The last piece of a robot arm gives every gripper its standard seat. It sits on a small reducer's output, from whose face the tool's face must stand 22 mm away.

- Tool side: ISO 9409-1-80-6-M8, that is 100 mm across, bore 50, six M8 threads on an 80 circle, an 8 mm dowel hole on the same circle. The tool's spigot enters by 4 mm.
- Reducer output: 80 mm across, standing 3 mm proud of the case that it turns in, which is 100 mm across; eight M8 threads on a 36 circle; two 8 mm dowel holes at 31 mm radius, 120° apart.
- It must go on one way only, and a 6 mm setting pin must find its zero position from the side.
- Loads: 785 N of payload, 410 N m of twist and up to 1,000 N m of tilt.
- Grippers are changed often.
- 400 a year.

Threads that are used again and again should be steel, so the flange is C45, turned from bar, drilled on the mill and blackened.

A recess 80 across and 2 deep centres it on the reducer's output. On the other side the standard's 50 mm bore goes 13 deep and leaves a web of 9. The eight screws sit on that web. Their heads are 8 high, which leaves 5 mm above them for the tool's 4 mm spigot. On a 36 circle the heads just fit within the bore.

Tilt pulls the worst screw with about 4 × 1,000 ÷ (8 × 0.036) = 14 kN. Twist could be borne by the two driven dowels alone. They stand 2 × 31 × sin 60° = 53.7 mm apart, so each takes 410 ÷ 0.0537 = 7.6 kN, or 152 MPa in shear. Being 120° apart, they also allow only one position.

The tool's M8 threads are 15 deep. A 6 mm hole in the rim takes the setting pin.

CAD program (FreeCAD, mm):

```python
"""Tool flange."""

import math
import FreeCAD as App
import Part
from FreeCAD import Vector


def polar(r, angle):
    return (r * math.cos(math.radians(angle)), r * math.sin(math.radians(angle)))


def ring(d, count):
    """A bolt circle; it straddles the x axis."""
    return [polar(d / 2, 180 / count + 360 * k / count) for k in range(count)]


PITCH = 1.25  # of M8, ISO 261
CLEAR = 9  # for M8, ISO 273
TAP_DRILL = 6.8  # for M8
DOWEL_FIT = 0.02  # a dowel's hole is reamed so much under where it is driven in, and over where it slides
LEAD = 0.5  # lead-in chamfers
SMALL_ZERO_PIN = 6
FLANGE_DOWN = 175
CARRIER_D, TOOL_OUT = 80, 15
OUT_SPOTS = ring(36, 8)
OUT_DOWELS = [polar(31, 60), polar(31, 180)]
WRIST_SEAT = -138
FLANGE_T, FLANGE_WEB = FLANGE_DOWN + WRIST_SEAT - TOOL_OUT, 9
FLANGE_START = -2
FLANGE_D, BORE_D, SEAT_D = 100, 16, 50  # ISO 9409-1-80-6-M8
TOOL_SCREWS, TOOL_DOWEL = ring(80, 6), [(40, 0)]


def turned():
    """The outside and the bore of the flange, as (radius, height), revolved about the z axis."""
    outside = [
        (FLANGE_D / 2 - LEAD, FLANGE_START),
        (FLANGE_D / 2, FLANGE_START + LEAD),
        (FLANGE_D / 2, FLANGE_T - LEAD),
        (FLANGE_D / 2 - LEAD, FLANGE_T),
    ]
    bore = [
        (CARRIER_D / 2 + LEAD, FLANGE_START),
        (CARRIER_D / 2, FLANGE_START + LEAD),
        (CARRIER_D / 2, 0),
        (BORE_D / 2 + LEAD, 0),
        (BORE_D / 2, LEAD),
        (BORE_D / 2, FLANGE_WEB - LEAD),
        (BORE_D / 2 + LEAD, FLANGE_WEB),
        (SEAT_D / 2, FLANGE_WEB),
        (SEAT_D / 2, FLANGE_T - LEAD),
        (SEAT_D / 2 + LEAD, FLANGE_T),
    ]
    points = [Vector(r, 0, z) for r, z in outside + bore[::-1]]
    profile = Part.Face(Part.makePolygon(points + points[:1]))
    return profile.revolve(Vector(0, 0, 0), Vector(0, 0, 1), 360)


def holes(spots, d, z0, z1):
    """Upright round cuts from z0 to z1."""
    return [Part.makeCylinder(d / 2, z1 - z0, Vector(x, y, z0)) for x, y in spots]


def tapped(spots, d, depth):
    """Threads down from the flange's top, each with its core drilled two pitches deeper."""
    threads = holes(spots, d, FLANGE_T - depth, FLANGE_T)
    cores = holes(spots, TAP_DRILL, FLANGE_T - depth - 2 * PITCH, FLANGE_T)
    return [thread.fuse(core) for thread, core in zip(threads, cores)]


cuts = []
# screw holes
cuts += holes(OUT_SPOTS, CLEAR, 0, FLANGE_WEB)
# carrier dowels: unevenly spaced, so that the flange goes on one way only
cuts += holes(OUT_DOWELS, 8 - DOWEL_FIT, 0, 8 + 1)
# zero hole
cuts.append(Part.makeCylinder(SMALL_ZERO_PIN / 2, 8, Vector(-FLANGE_D / 2, 0, FLANGE_T / 2), Vector(1, 0, 0)))
# tool screws
cuts += tapped(TOOL_SCREWS, 8, 15)
# dowel hole
cuts += holes(TOOL_DOWEL, 8 + DOWEL_FIT, FLANGE_T - 10, FLANGE_T)

flange = turned().cut(cuts)

result = flange
Part.show(result)
```
